- Rear half of an air piston in a 50 mm bore. Depths run from its front face, against which a 39.7 mm spigot is clamped.
- Rod: a 13.97 mm tail passes through and is spread behind into an 18 mm head with a 45° underside and a 0.6 rim, ending 10.9 deep. An O-ring 14 x 1.5 seals the tail from the front.
- Piston seal: 39.8 inside, foot 2.6 wide, working both ways.
- Split guide ring: 47 inside, 49.8 outside, 4 wide, as far back as possible.
- Rear wall: 12.1 deep, with a 40 mm recess and an R2 corner at the bore. A 3 mm air hole enters there, centred 11.3 deep; air must reach the recess at rest.
- 15 bar from either side; pull under the head 2.5 kN steady, 10 kN in stop blows.
- 20,000 a year.

All but one feature is round, so the piston is turned from 6061-T6 bar, and an air slot is milled across its back.

- **Lands:** 49.4 across, 0.3 clear of the bore, so the metals stay apart.
- **Seal groove:** 40 across and 2.8 wide, starting 1.2 deep. As a plain cantilever, that front land sees 1.5 x 5² / 2 / (1.2² / 6) = 78 MPa at 15 bar, which this alloy carries.
- **Guide groove:** 47 across and 4.2 wide, from 5 deep, behind the seal.
- **Back:** the last 2 mm are turned down to 44. This clears the R2 corner and opens a channel for the air hole. A slot 4 wide and 1 deep leads on to the recess.
- **Hole:** 14 mm, with a 16.4 recess 2 deep for the O-ring. The 90° countersink opens to 21.6 and sinks the rod's head below the slot. The head bears on 100 mm², so 10 kN gives 100 MPa.

The model, in OpenSCAD:

```openscad
// Piston. Origin in the middle of the front face, where the spigot is clamped; depths run toward -Z.

$fn = 96;

BORE = 50;
STROKE = 100;
TRAVEL = STROKE + 0.3;  // between the stops: the stroke is 100 +1/0
EDGE = 0.3;  // broken edges
BODY_L = 140.5;
RING_AT = 3;
RING_GROOVE_W = 2.2;
REAR_WALL = 6;  // closed, in one piece with the barrel
BORE_DEPTH = BODY_L - REAR_WALL;
COLLAR_AT = RING_AT + RING_GROOVE_W;  // the collar closes the bore's front, right behind the groove of its snap ring
COLLAR_L = 11.7;
ORING_DEPTH = 1.2;
ORING_W = 2;
PISTON_AT = COLLAR_AT + COLLAR_L + TRAVEL;
GROUP_L = BORE_DEPTH - PISTON_AT;
LAND_D = 49.4;  // clear of the bore: the wear ring carries the piston
FLANGE_L = 2;
MAGNET_T = 3;
MAGNET_FLOAT = 0.2;
SPACER_L = FLANGE_L + MAGNET_T + MAGNET_FLOAT;
PISTON_L = GROUP_L - SPACER_L;
RELIEF_D = 44;  // the rear passage opens into it
RELIEF_L = 2;
AIR_SLOT_W = 4;
AIR_SLOT_DEPTH = 1;
PISTON_GROOVE_AT = 1.2;
PISTON_GROOVE_D = 40;
PISTON_GROOVE_W = 2.8;
WEAR_AT = 5;
WEAR_SEAT_D = 47;
WEAR_W = 4;
WEAR_FLOAT = 0.2;
STAKE_D = 18;
STAKE_RIM = 0.6;
STAKE_SUNK = 1.2;  // the head lies under the air slot
TAIL_D = 14;
eps = 0.01;

module profile() {
    land_r = LAND_D / 2;
    land_l = PISTON_L - RELIEF_L;
    relief_r = RELIEF_D / 2;
    tail_r = TAIL_D / 2;
    recess_r = tail_r + ORING_DEPTH;
    sink_r = STAKE_D / 2 + STAKE_RIM + STAKE_SUNK;

    difference() {
        polygon([
            [recess_r + EDGE, 0],
            [land_r - EDGE, 0],
            [land_r, -EDGE],
            [land_r, EDGE - land_l],
            [land_r - EDGE, -land_l],
            [relief_r, -land_l],
            [relief_r, EDGE - PISTON_L],
            [relief_r - EDGE, -PISTON_L],
            // hole for the rod's tail: the gasket's recess in front, the countersink for the staked head behind
            [sink_r, -PISTON_L],
            [tail_r, sink_r - tail_r - PISTON_L],
            [tail_r, -ORING_W],
            [recess_r, -ORING_W],
            [recess_r, -EDGE],
        ]);

        // grooves for the seal and the wear ring
        for (g = [[PISTON_GROOVE_AT, PISTON_GROOVE_D, PISTON_GROOVE_W],
                  [WEAR_AT, WEAR_SEAT_D, WEAR_W + WEAR_FLOAT]])
            translate([g[1] / 2, -g[0] - g[2]])
                square([(BORE - g[1]) / 2, g[2]]);
    }
}

difference() {
    rotate_extrude() profile();

    // air slot across the face that lands on the rear wall
    translate([-BORE / 2, -AIR_SLOT_W / 2, -PISTON_L - eps])
        cube([BORE, AIR_SLOT_W, AIR_SLOT_DEPTH + eps]);
}
```
